The left flank of our road robot needs a panel that keeps feet and stones off the wiring, and that the paint hose can be tied to.

Datum: the corner where the deck's side turns inwards by 23°, and the deck's top face. Distances ahead of the corner are measured along the slanted side. The panel hangs inside the deck's 2 mm skirt, which is 30 mm deep; the skirt's bend ends 4 mm down. M5 screws come through the skirt from outside, 17 mm down: 160 and 35 mm behind the corner, 105 and 236 mm ahead of it. Nobody can hold a nut inside.

A drive motor lies below, from 206 to 112 mm behind the corner. Its top is 130 mm down and it stands 2 mm farther out than the skirt's inner face. The 16 mm hose passes 22 mm ahead of the corner at 125 mm down, and 200 mm ahead at 50 mm down.

Rain and paint splashes; 200 a year.

The panel bears only a hose and the odd knock, so light sheet will do: 1.5 mm aluminium 5052, which bends well and resists weather under its coat. It weighs a third of the same panel in steel. It is laser cut and bent once, by 23°, to follow the skirt.

Its top edge is 6 mm below the deck's top, clear of the skirt's bend. Its lower edge is at 123 mm, 7 mm above the motor, because a deeper panel would run into the motor's side. Ahead of the corner the lower edge rises at 19.5°.

Four 6.4 mm holes take pressed-in M5 nuts, so the screws go in from outside alone. The panel has rows of 5 mm slots. A cable tie passes through a slot and round the strip below it, which holds the hose at both places without clips. The cut edges are broken by 0.2 mm for the coat and for hands.

The model, in FreeCAD:

```python
"""Left guard, drawn as the right one and mirrored. x runs forward from the drive axle, y to the robot's left, z up from the floor: the brief's corner lies at x = 358, y = 192, and the deck's top at z = 325."""

from math import cos, radians, sin, tan
import FreeCAD as App
import Part
from FreeCAD import Vector

CLINCH_HOLE = {3: 4.2, 4: 5.4, 5: 6.4}
DECK_T = 2
DECK_KNEE = 358
DECK_Y = 192
TAPER = 23
SKIRT_SCREW_Z, SKIRT_SCREW_X, SKIRT_SCREW_S = 308, (198, 323), (105, 236)
EDGE_BREAK = 0.2  # brushed onto the cut edges, as the panel is too large for a tumbler
GUARD_T, GUARD_R, GUARD_X, GUARD_S, GUARD_Z, GUARD_TOP, GUARD_RISE, GUARD_RISE_S = 1.5, 1.5, 168, 255, 202, 319, 19.5, 22
SLOT_W, SLOT_Z, SLOT_PITCH = 5, 219, 15
SHORT_SLOT, LONG_SLOT, KNEE_SLOT = (198, 272), (223, 354), (314, 28)
RISING_SLOTS = [(38, 219, 48), (38, 234, 42), (38, 249, 44), (38, 264, 60), (38, 279, 22), (99, 241, 52), (95, 255, 32), (95, 270, 46), (143, 272, 40), (167, 267, 56)]


def on_taper(s, inset, z):
    """The point s along the deck's tapered right edge from its knee, inset square to that edge."""
    a = radians(TAPER)
    return Vector(DECK_KNEE + s * cos(a) - inset * sin(a), s * sin(a) + inset * cos(a) - DECK_Y, z)


def bent_sheet():
    """The guard's sheet before it is cut, bent at the knee."""
    a = radians(TAPER)
    near, far = DECK_T, DECK_T + GUARD_T  # outer and inner face, from the deck's edge
    depth = far + GUARD_R
    centre = Vector(DECK_KNEE - depth * tan(a / 2), depth - DECK_Y, GUARD_Z)
    outer, inner = [[centre + Vector(sin(t), -cos(t), 0) * r for t in (0, a / 2, a)] for r in (GUARD_R + GUARD_T, GUARD_R)]
    outer_start, inner_start = [Vector(GUARD_X, d - DECK_Y, GUARD_Z) for d in (near, far)]
    outer_end, inner_end = [on_taper(GUARD_S, d, GUARD_Z) for d in (near, far)]
    section = [
        Part.LineSegment(outer_start, outer[0]),
        Part.Arc(*outer),
        Part.LineSegment(outer[2], outer_end),
        Part.LineSegment(outer_end, inner_end),
        Part.LineSegment(inner_end, inner[2]),
        Part.Arc(*inner[::-1]),
        Part.LineSegment(inner[0], inner_start),
        Part.LineSegment(inner_start, outer_start),
    ]
    return Part.Face(Part.Wire([c.toShape() for c in section])).extrude(Vector(0, 0, GUARD_TOP - GUARD_Z))


def slot(plane, u, v, length, angle=0):
    """The cutter of a slot centred at (u, v) on the plane; length is between the centres of its ends."""
    h, r, w = length / 2, SLOT_W / 2, -2 * GUARD_T
    a, b, c, d = Vector(-h, -r, w), Vector(h, -r, w), Vector(h, r, w), Vector(-h, r, w)
    curves = [
        Part.LineSegment(a, b),
        Part.Arc(b, Vector(h + r, 0, w), c),
        Part.LineSegment(c, d),
        Part.Arc(d, Vector(-h - r, 0, w), a),
    ]
    cutter = Part.Face(Part.Wire([e.toShape() for e in curves])).extrude(Vector(0, 0, 4 * GUARD_T))
    cutter.Placement = plane * App.Placement(Vector(u, v, 0), App.Rotation(Vector(0, 0, 1), angle))
    return cutter


def make_right_guard(edge_break=EDGE_BREAK):
    inset = DECK_T + GUARD_T / 2
    knee = Vector(DECK_KNEE - inset * tan(radians(TAPER / 2)), inset - DECK_Y, 0)
    upright = App.Rotation(Vector(1, 0, 0), 90)
    straight = App.Placement(Vector(0, knee.y, 0), upright)
    tapered = App.Placement(knee, App.Rotation(Vector(0, 0, 1), TAPER) * upright)
    rise = tan(radians(GUARD_RISE))

    guard = bent_sheet()

    corners = [(GUARD_RISE_S, GUARD_Z), (GUARD_RISE_S + GUARD_S, GUARD_Z), (GUARD_RISE_S + GUARD_S, GUARD_Z + GUARD_S * rise)]
    points = [Vector(s, z, -GUARD_T) for s, z in corners]
    below = Part.Face(Part.makePolygon(points + points[:1])).extrude(Vector(0, 0, 2 * GUARD_T))
    below.Placement = tapered
    guard = guard.cut(below)

    slots = []
    for row in range(5):
        for x0, x1 in [LONG_SLOT] if row % 2 else [SHORT_SLOT, (KNEE_SLOT[0], knee.x + SLOT_W)]:
            slots.append(slot(straight, (x0 + x1) / 2, SLOT_Z + row * SLOT_PITCH, x1 - x0 - SLOT_W))
    guard = guard.cut(slots)

    slots = [slot(tapered, (KNEE_SLOT[1] - SLOT_W) / 2, SLOT_Z + row * SLOT_PITCH, KNEE_SLOT[1]) for row in (0, 2, 4)]
    for s, z, length in RISING_SLOTS:
        slots.append(slot(tapered, s + length / 2, z + length / 2 * rise, length, GUARD_RISE))
    guard = guard.cut(slots)

    # Point and outward direction of each screw in the deck's skirt
    taper_normal = Vector(sin(radians(TAPER)), -cos(radians(TAPER)), 0)
    screws = [(Vector(x, inset - DECK_Y, SKIRT_SCREW_Z), Vector(0, -1, 0)) for x in SKIRT_SCREW_X]
    screws += [(on_taper(s, inset, SKIRT_SCREW_Z), taper_normal) for s in SKIRT_SCREW_S]
    guard = guard.cut([Part.makeCylinder(CLINCH_HOLE[5] / 2, 2 * GUARD_T, p - way * GUARD_T, way) for p, way in screws])
    guard = guard.removeSplitter()

    # Chamfers the cut edges on both faces, but not the lines of the bend.
    # Round holes stay square, for what is pressed or set in them.
    if edge_break:
        edges = [e for e in guard.Edges
                 if e.Length > 1.5 * GUARD_T and len(e.Vertexes) == 2 and abs(e.CenterOfMass.x - knee.x) > 2]
        guard = guard.makeChamfer(edge_break, edges)
    return guard


result = make_right_guard().mirror(Vector(0, 0, 0), Vector(0, 1, 0))
Part.show(result)
```
